On a press fixture, support pins screw into a base with a fixed grid of holes. Where a casting's firm spot falls between holes, a pin goes into this block, which lies flat on the base and is slid, turned and clamped there.

Requirements, with heights from the block's underside:
- One M16 bolt clamps it, 80 mm long under the head, through two stacked washers (30 mm across, 3 mm thick each). At least 24 mm must enter the base.
- Clamping pull: 19 kN.
- Slide: at least 37.5 mm, one step of the base's holes. The bolt can move to a second line of travel without being removed.
- Pins: M16 x 2, 24 mm deep at least, height adjustable by 14 mm with the foot never below the underside. Each has a 30 mm washer. Provide places at both ends.
- Load: 65 kN down each pin, always above the base.
- Mass: 1.3 kg at most. Workshop oil and damp.
- Quantity: 2,000 a year.

Pin setting and bolt length fix the thickness between 38 and 50 mm. At 40 mm a pin sets over 16 mm, and the bolt enters the base by 80 - 40 - 6 = 34 mm.

Two slots, 60 mm long and 17 mm wide, give the 16 mm bolt 44 mm of slide. A cross cut joins them into an H, so the bolt changes slots in place. At the cross cut the washers bear on only about 125 mm², at 150 MPa.

Three tapped seats form a triangle at each end. They are at least 35 mm apart, so every pin can have its washer. The outer two share the slots' rows, 19 mm either side of the middle.

Aluminium 6061-T6 keeps the 195 x 70 mm bar to 1.1 kg. It is milled from both sides and anodised, and the slots' round ends suit the cutter. The 7.5 mm walls outside the slots are acceptable because over the base the block is squeezed, not bent.

The model, in CadQuery:

```python
"""Swivel block."""

import cadquery as cq

THREAD_D = 16
MOUTH_D = 17.5  # 90 degree countersink of every M16 hole
CORNER, EDGE = 2, 1.5  # chamfers of upright corners and of rims, on base and block
BLOCK_L, BLOCK_W, BLOCK_T = 195, 70, 40
OUTER_X, INNER_X, ROW_Y = 79, 49, 19  # slots and outer seats share two rows
SLOT_L, SLOT_W, SLOT_R = 60, 17, 1  # ISO 273 fine clearance for the M16 bolt
BLOCK_SEATS = [(end * x, y) for end in (-1, 1) for x, y in ((OUTER_X, -ROW_Y), (OUTER_X, ROW_Y), (INNER_X, 0))]


def tapped_plate(length, width, thickness, seats):
    """A chamfered plate with M16 seats."""
    return (
        cq.Workplane("XY")
        .box(length, width, thickness, centered=(True, True, False))
        .edges("|Z")
        .chamfer(CORNER)
        .edges("#Z")
        .chamfer(EDGE)
        .faces(">Z")
        .workplane(origin=(0, 0, 0))
        .pushPoints(seats)
        .hole(THREAD_D)
        .edges("%CIRCLE")  # the seats run through, and are countersunk above and below
        .chamfer((MOUTH_D - THREAD_D) / 2)
    )


# two slots, and a cross cut that lets the bolt pass from one to the other
opening = (
    cq.Workplane("XY")
    .pushPoints([(0, -ROW_Y), (0, ROW_Y)])
    .slot2D(SLOT_L, SLOT_W)
    .extrude(BLOCK_T)
    .union(cq.Workplane("XY").rect(SLOT_W, 2 * ROW_Y).extrude(BLOCK_T))
    .edges("|Z")
    .edges(cq.selectors.BoxSelector((-SLOT_W, -ROW_Y, 0), (SLOT_W, ROW_Y, BLOCK_T)))
    .fillet(SLOT_R)
)

block = tapped_plate(BLOCK_L, BLOCK_W, BLOCK_T, BLOCK_SEATS).cut(opening)

result = block
```
